A thin ball bearing, 50 × 65 × 7 mm, supports one side of a robot's tilting wrist. Its inner ring is pressed onto a trunnion against a shoulder and must be held from the front. Its outer ring slides in the fork, so the side force stays below 50 N.

Take the ring's front face as datum. The trunnion's step is flush with it. A 32 mm hub continues forwards through the middle. The inner ring ends at 54.8 mm diameter; beyond that come the seal and the outer ring, which move against it. Four M3 screws on a 43 mm circle already pass through the trunnion into the wrist, and they can hold this part too. A toothed belt runs 15 mm in front. 500 a year, inside a closed cover.

A flat ring under the four existing screws is enough. Its outside diameter has a narrow window. It must reach over the 50 mm bore to stop the inner ring, and it must stay inside 54.8 mm so that it does not rub on the seal. At 54 mm it covers 2 mm of the ring all round and keeps 0.4 mm clear. It does not clamp the ring: the bearing may be up to 0.12 mm narrower than its nominal 7 mm, so the plate lands on the trunnion's step. The press fit grips the ring, and the plate keeps it from working its way off.

The 33 mm hole passes the hub with 0.5 mm to spare on each side. Between this hole and the screw holes 3.3 mm of metal remains, and 3.8 mm outside them.

With under 50 N shared by four screws, 2 mm of mild steel is ample. With the 3 mm screw heads on top it stands 5 mm high, well short of the belt. The ring is laser-cut from sheet, with no machining, and zinc-plated.

The model, in FreeCAD:

```python
"""Bearing retainer."""

import math
import FreeCAD as App
import Part
from FreeCAD import Vector


def polar(radius, angle):
    return radius * math.cos(math.radians(angle)), radius * math.sin(math.radians(angle))


def ring(pcd, count, start=0):
    return [polar(pcd / 2, start + 360 * k / count) for k in range(count)]


TRUNNION_BOLTS = ring(43, 4, 45)
FLAT_COVER = 2
RETAINER = 54
HOLES = [(TRUNNION_BOLTS, 3.4), ([(0, 0)], 33)]  # it keeps the inner ring on the trunnion

plate = Part.makeCylinder(RETAINER / 2, FLAT_COVER)
for points, d in HOLES:
    for x, y in points:
        plate = plate.cut(Part.makeCylinder(d / 2, FLAT_COVER + 2, Vector(x, y, -1)))

result = plate
Part.show(result)
```
